A robot's loudspeaker is screwed to a flat baffle, some way behind the chest shell. Sound from its back must not leak round to the front, so the space between baffle and shell has to be closed all round.

Datum: speaker axis on the baffle's face, y forward.
- Speaker rim: 165 mm across, standing 4 mm off the baffle.
- Foam gasket on the baffle: 3 mm free, 2 mm squeezed. It is cut to match this part.
- Shell: inside face 28 mm ahead of the baffle, measured 5 mm below the axis; bowed to R304 in plan, leaning forward 4° as it rises. Its round opening is 156 mm, on the axis.
- Top plate of the frame: underside 100 mm above the axis, reaching 24 mm ahead of the baffle.
- The part is carried by the shell and travels with it. The shell goes on 9 mm too high and is then lowered.
- 100 a year.

The front edge has to follow a wall that is bowed and leaning, so the ring is about 11 mm long at its sides and 32 mm at the top. Printing in PA12 powder gives that edge directly, with 0.2 mm left for adhesive.

The inside is 178 mm, 6.5 mm a side more than the speaker's rim. Centred on the speaker, the ring would strike the rim, because the shell arrives 9 mm high. It is therefore set 5 mm low: it passes the rim 4 mm above centre, with 2.5 mm to spare, and ends 5 mm below, with 1.5 mm. On the way in its top is 99 mm above the axis, 1 mm under the top plate, so the outside can't grow.

The wall is 6 mm, outside 190 mm, which gives the foam a broad seat and the adhesive a broad joint. The rear edge is flat and stops 2 mm short of the baffle, so the foam is squeezed by a third. Both corners of that edge have a 1.5 mm chamfer. The foam is 6 mm wide and the ring comes down 9 mm, so at top and bottom it lands beside the foam; square corners would then run into its flank 1 mm deep, and could roll it up or tear it off. The chamfers begin 3.5 mm from the baffle, 0.5 mm above the free foam, so the edge slides up on to it. They leave 3 mm of flat on the foam.

The model, in FreeCAD:

```python
"""Speaker collar. Bonded inside the chest shell, round its opening.

Drawn in its place in the robot: z up from the floor, the front toward -y.
The speaker's axis meets the baffle's face at (0, -138, 1052)."""

import math
import FreeCAD as App
import Part
from FreeCAD import Vector

TORSO_PLAN = ((91, -62, 70), (104, 128, 65), (290, 500, 700))  # at the waist seam
WALL = 3
GLUE = 0.2
WAIST_Z, CHEST_Z, CHEST_LEAN = 798, 1203, 4
GRILLE_Z = 1052
GASKET_GAP = 2
COLLAR_CHAMFER = 1.5  # more than the foam's squeeze, so that the collar slides on to the gasket as the chest is lowered
BAFFLE_Y = -138
SPEAKER_SEAL, SEAL_Z = (178, 190), GRILLE_Z - 5  # diameters of collar and gasket; set low, so that the collar clears the speaker as the chest is hooked in


def tan(degrees):
    return math.tan(math.radians(degrees))


FRONT = Vector(0, -1, 0)


def torso_grow(z):
    return (z - WAIST_Z) * tan(CHEST_LEAN)


def chest_front(inset):
    """The cone on which the chest's front bow lies. The collar is narrower than the bow."""
    x, y, r = TORSO_PLAN[0]
    bow = TORSO_PLAN[2][0]
    centre = Vector(0, y + math.sqrt((bow - r) ** 2 - x**2), WAIST_Z)
    return Part.makeCone(bow - inset, bow + torso_grow(CHEST_Z) - inset, CHEST_Z - WAIST_Z, centre)


def speaker_ring(y, depth):
    """The seal round the speaker, from y toward the front."""
    base = Vector(0, y, SEAL_Z)
    outer = Part.makeCylinder(SPEAKER_SEAL[1] / 2, depth, base, FRONT)
    inner = Part.makeCylinder(SPEAKER_SEAL[0] / 2, depth, base, FRONT)
    return outer.cut(inner)


rear_y = BAFFLE_Y - GASKET_GAP
collar = speaker_ring(rear_y, 40)
rear_edges = [e for e in collar.Edges if abs(e.BoundBox.YMin - rear_y) < 0.01 and abs(e.BoundBox.YMax - rear_y) < 0.01]
collar = collar.makeChamfer(COLLAR_CHAMFER, rear_edges)  # both corners of the rear edge
collar = collar.common(chest_front(WALL + GLUE))

result = collar
Part.show(result)
```
